A ball bearing sits flush in the flange of a steel sleeve and needs something over its outer ring, so that shaft thrust cannot push it out. 400 are needed a year.

- Bearing: outer ring Ø19 outside and Ø13.8 inside, with the inner ring turning.
- Sleeve flange: Ø37, four M3 clearance holes on a Ø30 circle at 45°. Button-head screws, heads 1.65 mm high and 5.7 mm across, pass through both parts.
- A Ø14.6 hub turns just in front of the bearing.
- A gear's face lies 3.5 mm in front of the flange. Screw heads under it leave a free circle of Ø38.5.
- Thrust: about 150 N.
- Runs in grease.

Only 3.5 mm is free in front of the flange, and the screw heads take 1.65 of it. A flat plate of 1 mm leaves 0.85 mm to the gear.

The bore is 16.5 mm. It covers the bearing's outer ring by 1.25 mm all round and clears the turning hub by 0.95 mm. The outside follows the flange at 37 mm, 0.75 mm inside the neighbouring screw heads. Four 3.4 mm holes share the sleeve's screws, so the plate needs no fastening of its own.

With 150 N held only under the four heads (4 × 5.7 = 23 mm) and acting 3.2 mm inward, bending is roughly 6 × 150 / 23 × 3.2 = 125 MPa. Spring steel 301 takes that easily and comes as flat strip. Laser cutting gives the whole outline without a die, and the piece is then deburred.

The part in CadQuery (millimetres):

```python
"""Bearing retainer."""

import math
import cadquery as cq

CLEAR = {2.5: 2.9, 3: 3.4, 4: 4.5, 6: 6.6}  # ISO 273 medium
SLEEVE_BORE = 16.5
SLEEVE_FLANGE_D, SLEEVE_PCD, SLEEVE_SCREWS, RETAINER_T = 37, 30, [45, 135, 225, 315], 1


def polar(r, angle):
    return r * math.cos(math.radians(angle)), r * math.sin(math.radians(angle))


def circle_of(pcd, angles):
    return [polar(pcd / 2, a) for a in angles]


bore = SLEEVE_BORE
d = SLEEVE_FLANGE_D
holes = circle_of(SLEEVE_PCD, SLEEVE_SCREWS)
thick = RETAINER_T

result = (
    cq.Workplane("XY")
    .circle(d / 2)
    .circle(bore / 2)
    .pushPoints(holes)
    .circle(CLEAR[3] / 2)
    .extrude(thick)
)
```
